A gloved hand, often wet with resin, tightens an M8 clamp stud to about 1.5 N·m and later spins it out altogether. The stud is fixed in this part and screws down through a boss 26 mm across; when tight it stands 13.7 mm above the boss, and the part must not touch the boss, or the clamp would lose its force. With the clamp at the top of its travel a roof lies 41 mm above the boss, the air reaches 60 °C, and 300 are needed a year.

Wet gloves slip on a round knob, so the grip is a hexagon 40 across flats, with 3 mm corner radii. At 1.5 N·m that asks a finger couple of 1.5 / 0.04 = 38 N. The grip is 13 high, and a shallow turned cone takes the points off both faces.

A neck 15 across and 5 long carries the thread's mouth. The stud enters 11.7 mm, which leaves the neck 2 mm above the boss when the clamp is tight. The knob therefore never presses on the boss: the stud's end bears the clamp's whole force, and the boss's thread takes the reaction. The hole is blind, so resin can't run down the thread from above. Its floor must be cut flat, as drawn, with a flat-ended cutter, which leaves 2 mm under the recess on top; a common 118° drill taken to the same 15.45 mm has a point 2 mm long, and would break through.

Tight, the top is 20 mm above the boss; with the stud just clear it is 31, still under the roof. I turn it from 6061, mill the flats and anodise it. A recess 22 across and 0.5 deep marks the top.

The part in FreeCAD (millimetres):

```python
"""Knob. z = 0 is the grip's underside, 7 mm above the boss when the clamp is tight."""

import math

import FreeCAD as App
import Part
from FreeCAD import Vector

UP = Vector(0, 0, 1)
DOWN = Vector(0, 0, -1)
PITCH = {3: 0.5, 4: 0.7, 5: 0.8, 6: 1, 8: 1.25, 10: 1.5}
KNOB_AF = 40
KNOB_H = 13
KNOB_FACE, KNOB_SLOPE, KNOB_NECK_D, KNOB_NECK, KNOB_THREAD, KNOB_RECESS = 37, 0.5, 15, 5, 11.7, (22, 0.5)


def rod(point, way, d, length):
    return Part.makeCylinder(d / 2, length, point, way)


def drill(shape, point, way, d, depth):
    return shape.cut(rod(point, way, d, depth))


def tap(shape, point, way, d, depth):
    """A blind thread; the drill goes three pitches deeper."""
    shape = drill(shape, point, way, d, depth)
    return drill(shape, point, way, d - PITCH[d], depth + 3 * PITCH[d])


corner = KNOB_AF / 2 / math.cos(math.radians(30))
points = [
    Vector(corner * math.cos(math.radians(60 * i)), corner * math.sin(math.radians(60 * i)), 0)
    for i in range(6)
]
knob = Part.Face(Part.makePolygon(points + points[:1])).extrude(Vector(0, 0, KNOB_H))
knob = knob.makeFillet(3, [e for e in knob.Edges if e.BoundBox.ZLength > KNOB_H / 2])

# turned chamfers on both faces
r, run = KNOB_FACE / 2, 6
profile = Part.makePolygon([
    Vector(0, 0, 0),
    Vector(r, 0, 0),
    Vector(r + run, 0, run * KNOB_SLOPE),
    Vector(r + run, 0, KNOB_H - run * KNOB_SLOPE),
    Vector(r, 0, KNOB_H),
    Vector(0, 0, KNOB_H),
    Vector(0, 0, 0),
])
knob = knob.common(Part.Face(profile).revolve(Vector(0, 0, 0), UP, 360))

knob = knob.fuse(rod(Vector(0, 0, 0), DOWN, KNOB_NECK_D, KNOB_NECK)).removeSplitter()
knob = tap(knob, Vector(0, 0, -KNOB_NECK), UP, 8, KNOB_THREAD)
knob = drill(knob, Vector(0, 0, KNOB_H), DOWN, *KNOB_RECESS)

result = knob
Part.show(result)
```
